- Job: carry the front half of a press tool's lower shoe 90 mm above a closed bolster, so that slugs can drop beneath it.
- Datum: x from mid-length of the 780 mm shoe, y back from its front edge, z up from the bolster.
- Shoe: M10 screws reach 14 mm below it at x = -353, -181, -23, 135 and 308; 10 mm dowels reach 26 mm below it at x = -267 and 221. All are at y = 14.
- A 32 mm guide pillar stands on the top face at x = 350, y = 40.
- Bolster: three M16 strap clamps from the front, at x = -255, 0 and 255, on ledges 20 to 30 mm high.
- Slugs fall from y = 104 backwards and are blown out lengthwise. Stay in front of y = 90.
- A matching rear support shares the load. This one takes 438 kN a stroke, mostly over 350 mm of length centred on x = 40.
- Oily press shop; 20 a year, no tooling budget.

The load is large but the block is mostly in compression. Even if only 350 mm of length and the 52 mm behind the clamp pockets carried it, the stress would be 438,000 ÷ (350 × 52) = 24 N/mm². Plain S235 is enough, milled from plate since 20 a year pay for no pattern.

The riser is 780 × 88 × 90 mm. Its 88 mm width brings the support to within 16 mm of the slug opening, which keeps the shoe's unsupported span short. Top and sole are ground together with the rear riser, so the shoe sits level.

Three pockets, 32 mm high and 36 mm deep, leave 24 mm ledges for the straps. Above them 34 mm remains. The M10 core holes are 26 mm deep, so the two over pockets stop 8 mm short of the roof.

Both dowels sit over pockets. A 7 mm vent runs from each dowel hole into the pocket and lets air out as the dowel goes in. The step from 10 to 7 mm stops the dowel from dropping through.

CAD program (CadQuery, mm):

```python
"""Front riser.

Origin on the bolster, at mid-length and mid-width of the shoe: y = 0 lies 120 mm behind the shoe's front edge.
"""

import cadquery as cq

SHOE_L, SHOE_W = 780, 240
LOWER_T = 40
RISER_W, RISER_H = 88, 90
CORNER, EDGE, MOUTH = 1.5, 1, 0.5  # chamfers of upright corners, edges, and the mouths of holes and pockets
BREAK = 0.3  # chamfer at the ends of a face whose long edges lie tight on the next plate
CLAMP_POCKETS = [(-255, 110), (0, 100), (255, 110)]  # middle and length; they take the bolster's M16 strap clamps
POCKET_Z, POCKET_H, POCKET_R = 40, 32, 6
POCKET_DEPTH = 36
SCREW_D = 10
SCREW_CORE = 8.5
TAP_DEPTH = 22
CORE_DEPTH = 26
DOWEL_D = 10
DOWEL_L = 60
DOWEL_SUNK = 6
VENT_D = 7  # leaves a step under each dowel
LEDGE_Y = 106
RISER_SCREW_XS, RISER_DOWEL_XS = (-353, -181, -23, 135, 308), (-267, 221)
RISER_DOWEL_DEPTH = DOWEL_SUNK + DOWEL_L + 1 - LOWER_T

side = -1
middle = (0, side * (SHOE_W - RISER_W) / 2, 0)
front = side * SHOE_W / 2

outline = (
    cq.Workplane("XY", origin=middle)
    .rect(SHOE_L, RISER_W)
    .extrude(RISER_H)
    .edges("|Z")
    .chamfer(CORNER)
)
riser = (
    cq.Workplane("XY", origin=middle)
    .box(SHOE_L, RISER_W, RISER_H, centered=(True, True, False))
    .faces("<Z")
    .edges()
    .chamfer(EDGE)
    .faces(">Z")
    .edges("|Y")
    .chamfer(BREAK)
    .intersect(outline)
)

for x, length in CLAMP_POCKETS:
    pocket = (
        cq.Workplane("XZ", origin=(x, front, POCKET_Z))
        .rect(length, POCKET_H)
        .extrude(side * POCKET_DEPTH)
        .edges("|Y")
        .fillet(POCKET_R)
    )
    riser = riser.cut(pocket)

pocket_mouths = cq.selectors.BoxSelector(
    (-SHOE_L / 2 + 10, front - 1, 10), (SHOE_L / 2 - 10, front + 1, RISER_H - 10)
)
riser = riser.faces("<Y" if side < 0 else ">Y").edges(pocket_mouths).chamfer(MOUTH)

screws = [(x, side * LEDGE_Y) for x in RISER_SCREW_XS]
dowels = [(x, side * LEDGE_Y) for x in RISER_DOWEL_XS]
riser = (
    riser.copyWorkplane(cq.Workplane("XY", origin=(0, 0, RISER_H)))
    .pushPoints(screws)
    .cskHole(SCREW_D, SCREW_D + 2 * MOUTH, 90, depth=TAP_DEPTH)
    .pushPoints(screws)
    .hole(SCREW_CORE, CORE_DEPTH)
    .pushPoints(dowels)
    .cskHole(DOWEL_D, DOWEL_D + 2 * MOUTH, 90, depth=RISER_DOWEL_DEPTH)
    .pushPoints(dowels)
    .hole(VENT_D, RISER_H - POCKET_Z)
)

result = riser
```
